- Holds up a tall sheet trough, which guides a cable chain on a moving tool.
- The trough is a U of 3 mm sheet, 114 mm wide (x), 50 mm deep (y) and 1,545 mm high. It is welded to the top of this part, centred on the datum.
- Below lies a 12.7 mm steel plate with through M8 threads at (±71, ±32).
- Trough, chain and cables weigh about 12 kg, with their centre 780 mm up.
- Worst case: an emergency stop along x at 9.5 m/s².
- The trough must come off with its foot for service.
- 12 a year, dusty hall.

The emergency stop decides it. 12 kg x 9.5 m/s² x 0.78 m makes 89 N m, which the screws hold over 142 mm: about 310 N each.

A flat S235 plate, laser-cut, 170 x 90 x 9.53 mm, is enough. Each screw sits 14 mm outside the trough's wall, so the plate bends there by 4.4 N m; over a 45 mm strip that is 6 MPa.

The four 9 mm holes match the threads below. At 14 mm from the wall, the 13 mm screw heads stay 7.5 mm clear of the trough, enough for the weld. The plate reaches 20 mm past the trough in depth, so it can be welded all round. M8x20 screws put 10.5 mm of thread into the plate below.

CAD program (CadQuery, mm):

```python
"""Trough foot."""

import cadquery as cq

T10 = 9.53
CLEAR = {3: 3.2, 4: 4.5, 5: 5.5, 6: 6.6, 8: 9, 10: 11, 12: 13.5, 16: 17.5, 20: 22}  # ISO 273
TROUGH_FOOT = (170, 90)
TROUGH_SCREWS = (71, 32)


def make_trough_foot():
    return (
        cq.Workplane("XY")
        .box(*TROUGH_FOOT, T10, centered=(True, True, False))
        .edges("|Z")
        .fillet(5)
        .faces(">Z")
        .workplane(origin=(0, 0, T10))
        .rarray(2 * TROUGH_SCREWS[0], 2 * TROUGH_SCREWS[1], 2, 2)
        .hole(CLEAR[8])
    )


result = make_trough_foot()
```
